All positions run forward from the boom's lift axis.

- Job: fixed half of a telescopic boom. A 200 mm square beam slides inside it on pads 12.7 mm thick.
- A pivot boss 160 mm across lies on the axis. The sliding beam's head comes back to 2,290 mm.
- Welded to the tube's outside: two side plates that hold the boss and reach to 720 mm, a top doubler from 600 to 1,750 mm, a saddle and two side doublers at the lift cylinder, and two collars round the mouth.
- Inside, a cylinder is held by a 50 mm cross pin at 165 mm. Its two hose adapters leave downward there, 45 mm to each side of centre, and need 40 mm openings.
- Four pad frames sit inside the mouth, centred at 2,202 mm. Each has four M10 bolts at ±84 mm across and ±16 mm along.
- Grease must reach all four mouth pads, and the moving tail pads near 860 mm, through M16×1.5 nipples.
- Lift cylinder at 1,500 mm; bending there 134 kNm.
- Wet, gritty, struck by stones. 120 a year.

A stock square hollow section does the job with saw cuts and drilling, and it leaves no long corner seams to weld. The plates and doublers welded to its outside can still bow it and draw its walls in, so the slide is measured after welding. I take 250 × 250 × 12 in S355. Its inside is 226 mm, so each side has 13 mm for a 12.7 mm pad, and 0.3 mm is left for play or shims. That holds only at nominal size: the mill's 1% on 250 mm is ±2.5 mm, or 1.25 mm a side, so the pads must be planed or shimmed to each pair of tubes. The tail pads run along the middle of all four walls, so the tube is ordered seamless or with its inner weld bead removed.

Its section modulus is about 820 cm³ with its rounded corners, so 134 kNm gives 163 N/mm² at the lift point.

The tube starts at 110 mm, 30 mm clear of the pivot boss, and ends at 2,270 mm, 20 mm short of the sliding head. That puts the mouth pads as far forward as the closed boom allows.

The cross pin has a 50 mm hole through both walls, and the adapters have two 40 mm holes in the floor. Sixteen 11 mm holes take the pad frames' bolts. Eight tapped grease ports, one per face in two rings, go right through the wall, which is thick enough for their 12 mm of thread.

The part in FreeCAD (millimetres):

```python
"""Outer tube."""

import FreeCAD as App
import Part
from FreeCAD import Vector

RIGHT, FORE, UP = Vector(1, 0, 0), Vector(0, 1, 0), Vector(0, 0, 1)
LEFT = -RIGHT
DOWN = -UP
M10_CLEAR = 11
EYE_D = 50
OUTER = 250
TUBE_WALL = 12
TUBE_R = 24
OUTER_Y = (110, 2270)
PAD_GREASE_Y = 860
TELESCOPE_PINS = (165, -700)
WEAR_SCREWS = [(-40, 0), (40, 0)]
PAD_FRAME, PAD_FRAME_BOLTS = (196, 136), [(x, y) for x in (-84, 84) for y in (-16, 16)]
GREASE_D = 16
TELESCOPE_PORTS = [(x, 100, 0) for x in (-45, 45)]
ADAPTER_HOLE = 40


def drilled(d, starts, way, depth):
    return [Part.makeCylinder(d / 2, depth, start, way) for start in starts]


def rounded_bar(size, r):
    """A square bar along the tube, with its long edges rounded."""
    length = OUTER_Y[1] - OUTER_Y[0]
    bar = Part.makeBox(size, length, size, Vector(-size / 2, OUTER_Y[0], -size / 2))
    return bar.makeFillet(r, [e for e in bar.Edges if abs(e.Length - length) < 0.01])


def box_section(size, wall, r):
    return rounded_bar(size, r).cut(rounded_bar(size - 2 * wall, r - wall))


def on_face(way, y, spot):
    """A spot on one of the tube's four faces, measured from the face's centre line at y."""
    return way * (OUTER / 2) + FORE.cross(way) * spot[0] + FORE * (y + spot[1])


MOUTH_PADS_Y = OUTER_Y[1] - PAD_FRAME[1] / 2

tube = box_section(OUTER, TUBE_WALL, TUBE_R)
holes = drilled(EYE_D, [Vector(-OUTER / 2, TELESCOPE_PINS[0], 0)], RIGHT, OUTER)
holes += drilled(ADAPTER_HOLE, [Vector(x, TELESCOPE_PINS[0], -OUTER / 2) for x, _, _ in TELESCOPE_PORTS], UP, TUBE_WALL)
for way in (UP, RIGHT, DOWN, LEFT):
    grease = [on_face(way, MOUTH_PADS_Y, WEAR_SCREWS[0]), on_face(way, PAD_GREASE_Y, (0, 0))]
    holes += drilled(GREASE_D, grease, -way, TUBE_WALL)
    holes += drilled(M10_CLEAR, [on_face(way, MOUTH_PADS_Y, spot) for spot in PAD_FRAME_BOLTS], -way, TUBE_WALL)

result = tube.cut(holes)
Part.show(result)
```
